A tracked toy-size tank drives each sprocket from a gearmotor shaft; this part joins the two. Distances run along the axis from the motor's mounting face.

- Shaft: 4 mm, ending at 12 mm, with a flat (3.5 mm across) from 3.5 mm outward. The shaft's end must set the sprocket's position.
- A sheet wall covers the motor face up to 2 mm; the motor's 7 mm boss, round the shaft, reaches 2.5 mm. Two screw heads, 5.6 mm across and 8.5 mm either side of the axis, rise to 4.4 mm.
- The sprocket's face lies at 16.4 mm. It has an oblong pocket 11 × 7 mm, 6.3 mm deep, and an M4 screw on the axis whose tip reaches back to 16.2 mm.
- Torque: up to 0.65 N m, both ways.
- It must come off again with hand tools.
- Quantity: 40 a year.

The hub has to squeeze between two screw heads, stop on the shaft's end and turn the sprocket without slipping. I turn it from 6061 bar, then mill the spigot.

It starts 3 mm from the motor face, 0.5 mm clear of the boss. The first 2.4 mm is only 10 mm across and passes the heads with 0.7 mm to spare; the full 12 mm would hit them. The reamed bore is blind and 9 mm deep, so its floor meets the shaft's end and fixes the track line.

An M3 set screw 5.5 mm up lands on the flat. The spigot is 10.7 × 6.7 mm and 6 mm high, 0.3 short of the pocket's floor, so the shoulder seats first. Stall torque over the 4 mm length of its flats is about 163 N a side. The M4 thread engages for 6.2 mm and only holds the sprocket on.

The part in build123d (millimetres):

```python
"""Hub. Reamed blind for the 4 mm motor shaft, with an M3 set screw on +x, an oblong spigot and an M4 thread for the sprocket.
z = 0 is the nose's end, 3 mm from the motor's mounting face, and z points to the sprocket.
HUB_Y and SPROCKET_Y are measured from the tank's middle; FRAME_W is the full width across it."""

from build123d import *

FRAME_W = 85
FRAME_T = 2
SHAFT_D = 4
SHAFT_OUT = 12
HUB_Y, HUB_D, HUB_NOSE_D, HUB_NOSE, SET_SCREW_AT = 43.5, 12, 10, 2.4, 5.5  # the nose passes between the motor's screws
HUB_BORE_L = FRAME_W / 2 - FRAME_T + SHAFT_OUT - HUB_Y  # the shaft's end stops on the bore's floor
HUB_THREAD_L, HUB_CORE_D, HUB_CORE_L = 7.4, 3.3, 8.5
SPIGOT_L, SPIGOT_W, SPIGOT_H, SPIGOT_PLAY = 11, 7, 6, 0.3
SPROCKET_Y = 56.9
HUB_L = SPROCKET_Y - HUB_Y
LEAD_IN = 0.3
BASE = (Align.CENTER, Align.CENTER, Align.MIN)
CUT = Mode.SUBTRACT


def rod(d, start, way, length, mode=Mode.ADD):
    """A cylinder from a point along a direction."""
    with Locations(Plane(start, z_dir=way)):
        Cylinder(d / 2, length, align=BASE, mode=mode)


def posts(d, points, z0, z1, mode=Mode.ADD):
    """Upright cylinders, or holes, at several points."""
    with Locations(*[(x, y, z0) for x, y in points]):
        Cylinder(d / 2, z1 - z0, align=BASE, mode=mode)


def outline(points, plane=Plane.XY):
    """A polygon on a plane."""
    return plane * Face(Wire.make_polygon([(u, v, 0) for u, v in points]))


def turned(points, mode=Mode.ADD):
    """A profile in (radius, z), revolved about z."""
    revolve(outline(points, Plane.XZ), Axis.Z, mode=mode)


r, nose, top = HUB_D / 2, HUB_NOSE_D / 2, HUB_L + SPIGOT_H
with BuildPart() as hub:
    turned([(0, 0), (nose - LEAD_IN, 0), (nose, LEAD_IN), (nose, HUB_NOSE), (r - LEAD_IN, HUB_NOSE), (r, HUB_NOSE + LEAD_IN), (r, HUB_L), (0, HUB_L)])
    with BuildSketch(Plane.XY.offset(HUB_L)):
        SlotOverall(SPIGOT_L - SPIGOT_PLAY, SPIGOT_W - SPIGOT_PLAY)
    extrude(amount=SPIGOT_H)
    chamfer(hub.faces().sort_by(Axis.Z)[-1].edges(), LEAD_IN)
    turned([(0, 0), (SHAFT_D / 2 + LEAD_IN, 0), (SHAFT_D / 2, LEAD_IN), (SHAFT_D / 2, HUB_BORE_L), (0, HUB_BORE_L)], CUT)
    posts(4, [(0, 0)], top - HUB_THREAD_L, top, CUT)
    posts(HUB_CORE_D, [(0, 0)], top - HUB_CORE_L, top, CUT)
    rod(3, (0, 0, SET_SCREW_AT), (1, 0, 0), r, CUT)

result = hub.part
```
